Two heavy-duty connectors and a battery holder need a carrier that closes the cable box at the back of a robot's base. Positions are from the plate's centre, seen from outside, u to the right and v up.

- Box: opening 196 × 88, flat face 228 × 116 round it, M5 threads at (±107, ±51) and (30, ±51). A rubber gasket lies between.
- Power connector, 220 V, at u 72: cutout 35 × 82, M4 screws on 32 × 103.
- Signal connector at u −12: cutout 35 × 60, M4 screws on 32 × 83.
- Battery holder inside: M4 screws at (−64, ±34).
- The power connector's screws lie over the box's face, so nothing may stand out behind them.
- Someone may tug a cable with 200 N.
- IP54, grinding dust. Yearly need: 200.

This is a flat plate with two windows, so it is laser-cut from 4 mm S235 and powder-coated. It needs no bends.

The thickness comes from the threads. There is no room for nuts behind the power connector's flange, so all ten M4 holes are tapped in the plate itself: 4 / 0.7 gives 5.7 turns. Its screws may enter by 4 mm at most, or they would press into the gasket.

The outline follows the box's face, 228 × 116, with 5 mm corners. Six 5.5 mm holes take the M5 screws. The two at u 30 clamp the 49 mm bar between the windows, so the gasket is also pressed in the middle of the long sides.

The plate's fixing doesn't earth it reliably: rubber lies between it and the base, the screws' heads sit on powder, and a loose 220 V wire could make it live. So an M5 thread at (30, 0), in the middle of the bar between the windows, takes an earth wire to the base; 4 / 0.8 gives 5 turns. The thread and a 12 mm circle round it on the inside are masked before coating, so that the wire's 10 mm ring terminal lies on bare steel. Its screw goes in from the inside with thread-locker, which also closes the thread to dust.

The base has one earth thread, and the supply's earth wire takes it. The base's designer is asked for a second beside it, M5 and 11 mm deep, for the plate's wire.

CAD program (FreeCAD, mm):

```python
"""Connector plate."""

import FreeCAD as App
import Part
from FreeCAD import Vector

CLEAR = {2: 2.4, 3: 3.4, 4: 4.5, 5: 5.5, 6: 6.6, 8: 9, 10: 11, 12: 13.5}


def grid(across, along, u=0, v=0):
    return [(u + a * across / 2, v + b * along / 2) for a, b in ((-1, -1), (1, -1), (1, 1), (-1, 1))]


def rounded_rect(width, height, radius, thick, u=0, v=0):
    box = Part.makeBox(width, height, thick, Vector(u - width / 2, v - height / 2, 0))
    upright = [e for e in box.Edges if e.BoundBox.ZLength > thick / 2]
    return box.makeFillet(radius, upright)


BASE_PLATE_TAPS = [*grid(214, 102), (30, -51), (30, 51)]
PLATE_THICK = 4


def discs(points, d, thick=PLATE_THICK):
    return [Part.makeCylinder(d / 2, thick, Vector(u, v, 0)) for u, v in points]


PANEL_SIZE = (228, 116)


class Socket:
    """A heavy-duty bulkhead housing, upright on the connector plate. The two differ in size, so that neither lead fits the other's."""

    def __init__(self, u, cutout, bolts_apart):
        self.u = u
        self.cutout = cutout
        self.bolts_apart = bolts_apart

    @property
    def bolts(self):
        return grid(32, self.bolts_apart, self.u)


POWER_SOCKET, SIGNAL_SOCKET = Socket(72, 82, 103), Socket(-12, 60, 83)  # sizes 16B and 10B
SOCKETS = (POWER_SOCKET, SIGNAL_SOCKET)
HOLDER_AT = (-64, 0)
HOLDER_BOLTS = [(HOLDER_AT[0], v) for v in (-34, 34)]
PANEL_TAPS = discs([p for s in SOCKETS for p in s.bolts] + HOLDER_BOLTS, 4)
PANEL_EARTH_TAP = discs([(30, 0)], 5)  # for the earth wire to the base; it and a 12 mm circle round it on the inside (z = 0) are kept free of powder

panel = rounded_rect(*PANEL_SIZE, 5, PLATE_THICK)
windows = [rounded_rect(35, s.cutout, 2, PLATE_THICK, s.u) for s in SOCKETS]
windows += discs(BASE_PLATE_TAPS, CLEAR[5])

result = panel.cut(windows + PANEL_TAPS + PANEL_EARTH_TAP)
Part.show(result)
```
